An electronics bay on a spray drone is closed by a removable hatch, and this part keeps water out of the joint. The machine is hosed down every day, and the bay must meet IP67.

- The hatch is a flat plate of 2 mm aluminium with round ends, 472 x 428 mm overall.
- The opening below it has the same form, 432 x 388 mm, on the same centre.
- Ten M4 screws hold the hatch, from the common centre at (±190, ±118), (±75, ±198) and (±227, 0). Their threads open into the bay, so a bonded seal under each head keeps water out there.
- Round each screw stands a spacer, 9 mm outside and 1.4 mm high, which sets the gap between hatch and plate.
- The hatch is opened for service and must seal again afterwards.
- 120 a year.

The spacers fix the gap at 1.4 mm, so thickness is the main choice. A 2 mm sheet of closed-cell EPDM foam is squeezed by 30 % at the screws. Between them it bows the thin hatch, so it must be a soft grade, which presses with no more than about 0.03 N/mm² at that squeeze. Midway between the farthest screws, 150 mm apart, the hatch then rises by about 0.25 mm, and some 17 % of squeeze is left. A grade three times as firm would lift it by nearly twice as much and leave well under 10 %.

The gasket is one unbroken ring, 20 mm wide, that fills the whole overlap of hatch and plate. A ring joined from strips would have seams to leak. Ten 9 mm holes fit round the spacers, so the screws clamp metal and not foam. At least 6 mm of foam remains between each hole and the opening, and about 4 mm outside it.

It is laser cut flat from sheet. At 120 a year that needs no die. IP67 has still to be shown by test.

The model, in FreeCAD:

```python
"""Hatch gasket."""

import FreeCAD as App
import Part
from FreeCAD import Vector

HATCH_SIZE = (472, 428)
HATCH_LAP = 20
GASKET_T, GASKET_SEATED = 2, 1.4  # the spacers leave the foam squeezed by 30 % at the screws
HATCH_SPACER = (9, 4.3, GASKET_SEATED)
HATCH_SCREWS = [(sx * x, sy * y) for x, y in ((190, 118), (75, 198)) for sx in (1, -1) for sy in (1, -1)] + [(227, 0), (-227, 0)]


def slot(length, width, height):
    r = width / 2
    c = length / 2 - r
    edges = [
        Part.LineSegment(Vector(-c, -r, 0), Vector(c, -r, 0)).toShape(),
        Part.Arc(Vector(c, -r, 0), Vector(c + r, 0, 0), Vector(c, r, 0)).toShape(),
        Part.LineSegment(Vector(c, r, 0), Vector(-c, r, 0)).toShape(),
        Part.Arc(Vector(-c, r, 0), Vector(-c - r, 0, 0), Vector(-c, -r, 0)).toShape(),
    ]
    return Part.Face(Part.Wire(edges)).extrude(Vector(0, 0, height))


def discs(d, places, height):
    return [Part.makeCylinder(d / 2, height, Vector(x, y, 0)) for x, y in places]


gasket = slot(*HATCH_SIZE, GASKET_T)
gasket = gasket.cut(slot(*(size - 2 * HATCH_LAP for size in HATCH_SIZE), GASKET_T))
gasket = gasket.cut(discs(HATCH_SPACER[0], HATCH_SCREWS, GASKET_T))

result = gasket
Part.show(result)
```
